Design the case for a laser receiver that rides on the side of a marking cart, in spray and under a hose (IP55). 200 a year.

Datum: the middle of the mounting face, with the long axis upright.
- Lid: 70 × 165 mm, its inner face 24 mm from datum. Six 2.9 × 13 screws at ±30 mm across and −77.5, 17.5 and 77.5 mm up. A 2 mm foam gasket under the lid must be squeezed to 1.4 mm and no further.
- Board: 50 × 130 × 1.6 mm, four 2.9 × 9.5 screws at ±20 and ±60 mm. Its face should be 13 to 16 mm from datum.
- Bracket: 3 mm sheet behind the case, four 2.9 × 9.5 screws at ±18 and ±35 mm, which must not let water in.
- Lead: an M12 gland in the top end, its nut 18 mm across flats.

A tyre leaves 44 mm to one side of the middle. The receiver is shaken at 2 m/s², which is little.

With bosses at three heights and a cross hole, this case would need an injection tool with a slide. At 200 a year I print it in nylon powder and dye it.

The outline follows the lid, 70 × 165 mm, with 2.5 mm walls. The rim stops at 22.6 mm, and round each lid screw a 5 mm collar rises to 24 mm. The lid seats hard on the collars, so the gasket is always squeezed to 1.4 mm, however tight the screws are.

The board stands on four 7 mm posts, 13 mm high, which puts its face at 14.6 mm. The bracket's screws enter posts of their own from behind. Those holes are 8.5 mm deep in posts of 10.5 mm, so 2 mm of nylon closes them against water, and the post still ends 2.5 mm below the board.

The gland's hole is 14 mm from the mounting face, where the 18 mm nut fits between floor and lid with a flat turned to the lid. A corner there would reach 24.4 mm and hold the lid 0.4 mm off its collars, so the nut is held flat to the lid while the gland is tightened from outside. All pilot holes are 2.3 mm.

The part in CadQuery (millimetres):

```python
"""Receiver case, lying on its mounting face: y is up on the cart, and z runs from the mounting face to the lid."""

import cadquery as cq

CASE_WALL = 2.5
GASKET_GAP = 1.4
COLLAR_D = 5
RECEIVER = (70, 165, 27)
RECEIVER_LID_T = 3
RECEIVER_SCREWS = [(x, y) for x in (-30, 30) for y in (-77.5, 17.5, 77.5)]
RECEIVER_FEET = [(x, y) for x in (-18, 18) for y in (-35, 35)]
RECEIVER_BOARD_Z = 13
RECEIVER_BOARD_HOLES = [(x, y) for x in (-20, 20) for y in (-60, 60)]
PILOT = 2.3


def level(z):
    return cq.Workplane("XY", origin=(0, 0, z))


RECEIVER_RIM = RECEIVER[2] - RECEIVER_LID_T
RECEIVER_GLAND = (0, RECEIVER[1] / 2, RECEIVER_BOARD_Z + 1)

case = (
    cq.Workplane("XY")
    .box(*RECEIVER[:2], RECEIVER_RIM - GASKET_GAP, centered=(True, True, False))
    .edges("|Z")
    .fillet(5)
    .faces(">Z")
    .shell(-CASE_WALL)
)
case = (
    case.copyWorkplane(level(0))
    .pushPoints(RECEIVER_SCREWS)
    .circle(7.4 / 2)
    .extrude(RECEIVER_RIM - GASKET_GAP)
    .pushPoints(RECEIVER_SCREWS)
    .circle(COLLAR_D / 2)
    .extrude(RECEIVER_RIM)
    .pushPoints(RECEIVER_BOARD_HOLES)
    .circle(7 / 2)
    .extrude(RECEIVER_BOARD_Z)
    .pushPoints(RECEIVER_FEET)
    .circle(7 / 2)
    .extrude(10.5)
)
case = (
    case.copyWorkplane(level(RECEIVER_RIM))
    .pushPoints(RECEIVER_SCREWS)
    .circle(PILOT / 2)
    .cutBlind(-13)
    .copyWorkplane(level(RECEIVER_BOARD_Z))
    .pushPoints(RECEIVER_BOARD_HOLES)
    .circle(PILOT / 2)
    .cutBlind(-10)
    .copyWorkplane(level(0))
    .pushPoints(RECEIVER_FEET)
    .circle(PILOT / 2)
    .cutBlind(8.5)
)
gland = cq.Workplane("XZ", origin=RECEIVER_GLAND).circle(12.2 / 2).extrude(CASE_WALL)

result = case.cut(gland)
```
